Our torch hangs on a yoke that can rise 8 against the block above it. A microswitch on the block must be held down while the torch hangs, and let go soon after the nozzle touches the sheet. This part, fixed to the yoke, works the switch.

Measure from the middle of the yoke's lower front edge, x right, z up. The yoke has M3 threads at (14, 8) and (24, 8). The switch's roller is 4.8 in diameter, at x 3, and lies 0.7 to 3.7 in front of the yoke's face. Its top should be held at z 45.1. It bottoms at 45.0 and switches at 45.8. The switch's body reaches x 6.

A cover stands 9.4 in front of the yoke. At the top of the stroke a plate comes down to z 49. The only load is the switch's own spring. 300 a year.

The roller has to be pressed from above by something that rises with the yoke. A flat hook does it: a foot on the yoke, a stem 8 wide from x 9 to 17 past the switch's body, and a finger over the roller to x -1. Its lower edge is at z 45.1, so the switch lets go after 0.7 of rise and over 7 is left in which to stop.

Only 0.1 lies between the held position and the switch's bottom, closer than the stacked parts can promise. The two screw holes are therefore upright slots, 6.5 x 3.4, which give 3.1 of adjustment.

It is laser-cut from 3 mm S235. That thickness covers 2.3 of the roller's width, and with M3 heads of 3 it stays 3.4 inside the cover. The finger is 3 high and ends at z 48.1, under the plate at 49, so at the very top of the stroke the yoke can rise only 0.9. No bend is needed, so the edge that matters comes straight from the cut. It is tumbled and zinc plated.

The model, in OpenSCAD:

```openscad
/*
Trip flag. Set by its slots to hold the touch switch down while the torch hangs. Lifted 0.7, it lets the switch go, and 7 of the float are left to stop in.

Drawn flat, from the brief's datum: y here is the brief's z, and z = 0 lies on the yoke's face, with the thickness running forward.
*/

$fn = 96;
eps = 0.01;

CLEAR_M3 = 3.4;

FLOAT = 8;
YOKE = [68, 38, 16];
NUT_FLANGE = [33, 4];
HANG = YOKE[2] + FLOAT + NUT_FLANGE[1];  // from the yoke's underside to the block's
SWITCH_PRESSED = 14.1;
TOUCH_SWITCH = [-4, 3];  // x and z on the block's front
FLAG_T = 3;
FLAG_SCREW_X = [14, 24];
FLAG_SLOT = 6.5;
FLAG_HOOK = HANG + TOUCH_SWITCH[1] + SWITCH_PRESSED;
FLAG_OUTLINE = [
    [9, 1, 1], [29, 1, 1], [29, 15, 1], [17, 15, 2],
    [17, FLAG_HOOK + FLAG_T, 2], [-1, FLAG_HOOK + FLAG_T],
    [-1, FLAG_HOOK], [9, FLAG_HOOK, 1]
];
YOKE_FLAG_HOLES = [for (x = FLAG_SCREW_X) [x, YOKE[2] / 2]];

function xy(p) = [p[0], p[1]];
function unit(v) = v / norm(v);

// The arc that rounds a square corner p, between its neighbours
function rounded(before, p, after) =
    let (a = unit(xy(before) - xy(p)), b = unit(xy(after) - xy(p)), r = p[2])
    [for (t = [0 : 360 / $fn : 90]) xy(p) + r * (a * (1 - sin(t)) + b * (1 - cos(t)))];

// A closed outline; a point's third number rounds that corner.
module outline(points) {
    n = len(points);
    polygon([
        for (i = [0 : n - 1])
            each len(points[i]) == 3
                ? rounded(points[(i + n - 1) % n], points[i], points[(i + 1) % n])
                : [points[i]]
    ]);
}

// An upright slot, by its overall length
module slot(length, d) {
    hull()
        for (side = [-1, 1])
            translate([0, side * (length - d) / 2])
                circle(d = d);
}

module flag() {
    difference() {
        linear_extrude(FLAG_T)
            outline(FLAG_OUTLINE);
        for (at = YOKE_FLAG_HOLES)
            translate([at[0], at[1], -eps])
                linear_extrude(FLAG_T + 2 * eps)
                    slot(FLAG_SLOT, CLEAR_M3);
    }
}

flag();
```
